- Holds a coiled cable on the side of a sewer crawler, so that the coil stays clear of the wheels while a lift pulls on the cable's upper end.
- Datum: the midpoint between two M6 studs, 117 mm apart on a level line, on a flat upright side plate. They stand 20 mm out of the plate.
- Two strands of 16 mm cable, one outside the other, are tied at a point 139 mm above the datum. The inner strand's near side lies 23 mm out from the plate. There the cable falls forward at 55 degrees.
- Two nylon ties, 4.8 x 1.3 mm, 26 mm apart along the cable, each go round both strands.
- Load: the coil's own weight, under 10 N.
- Sewage, and hands in gloves. 20 a year.

The cable has to be held high and a little way out from a flat plate, and the load is tiny. That suits one strip of 3 mm 5052 sheet, laser-cut and given two square bends with 4 mm inner radius. The alloy takes these bends without cracking and resists the wet.

The foot is a 141 x 24 mm slot shape with two 6.6 mm holes for the studs. From it rises a 50 mm wide neck. The bends set it 20 mm outward, which puts its outer face 23 mm from the plate, where the strands lie, and leaves room behind for the ties' locks.

The head is a 50 mm round, so no corner can chafe the cable. It has four slots, 7.8 x 3 mm, turned to the cable's 55 degrees: 26 mm apart along it and 19 mm across, so each tie passes just beside the 16 mm strand. Even if the 10 N pulled straight outward, the neck would bend with only 10 × 115 / 75 = 15 MPa. Tumbling takes off the cut edges.

The part in build123d (millimetres):

```python
"""Loop stay. Both strands of the black cable's coil are tied to its head, high between the left wheels: neither the coil nor a leg reaches a tyre. The plate lies against the foot at z = 3, and -z points away from the plate; x is forward, y is up."""

from build123d import *

CLEAR = {2: 2.4, 3: 3.4, 4: 4.5, 5: 5.5, 6: 6.6, 8: 9}  # ISO 273, medium
FRONT_STUDS = (-26, 91)
STAY_Y, STAY_H, STAY_W, STAY_FOOT, STAY_T, STAY_R, STAY_KNEE, STAY_OUT = sum(FRONT_STUDS) / 2, 139, 50, 24, 3, 4, 24, 20
LOOP_D = 16
LOOP_SLOPE = 55
TIE_W = 4.8
TIE_PITCH = 26
DOWN = (Align.CENTER, Align.CENTER, Align.MAX)


def top(points, z):
    return [Pos(x, y, z) for x, y in points]


def holes(places, d, depth, lead=0):
    """Plain holes; each place's z points out of the metal."""
    with Locations(*places):
        Cylinder(d / 2, depth, align=DOWN, mode=Mode.SUBTRACT)
        if lead:
            Cone(d / 2, d / 2 + lead, lead, align=DOWN, mode=Mode.SUBTRACT)


with BuildPart() as stay:
    with BuildSketch(Plane.YZ):
        Polygon((-STAY_FOOT, 0), (STAY_KNEE, 0), (STAY_KNEE, -STAY_OUT), (2 * STAY_H, -STAY_OUT), (2 * STAY_H, STAY_T - STAY_OUT), (STAY_KNEE + STAY_T, STAY_T - STAY_OUT),
                (STAY_KNEE + STAY_T, STAY_T), (-STAY_FOOT, STAY_T), align=None)
        for y, z, r in ((0, 0, STAY_R), (0, -STAY_OUT, STAY_R + STAY_T), (STAY_T, STAY_T, STAY_R + STAY_T), (STAY_T, STAY_T - STAY_OUT, STAY_R)):
            fillet(vertices().sort_by_distance((STAY_KNEE + y, z))[0], r)
    extrude(amount=STAY_H, both=True)
    with BuildSketch():
        SlotCenterToCenter(FRONT_STUDS[1] - FRONT_STUDS[0], STAY_FOOT)
        Rectangle(STAY_W, STAY_H, align=(Align.CENTER, Align.MIN))
        fillet([v for v in vertices().group_by(Axis.Y)[1] if abs(v.X) < STAY_W], STAY_R)
        with Locations(Location((0, STAY_H), -LOOP_SLOPE)):
            Circle(STAY_W / 2)
            with GridLocations(TIE_PITCH, LOOP_D + STAY_T, 2, 2):
                SlotCenterToCenter(TIE_W, STAY_T, mode=Mode.SUBTRACT)
    extrude(amount=STAY_OUT, both=True, mode=Mode.INTERSECT)
    holes(top([(y - STAY_Y, 0) for y in FRONT_STUDS], STAY_T), CLEAR[6], STAY_T)

result = stay.part
```
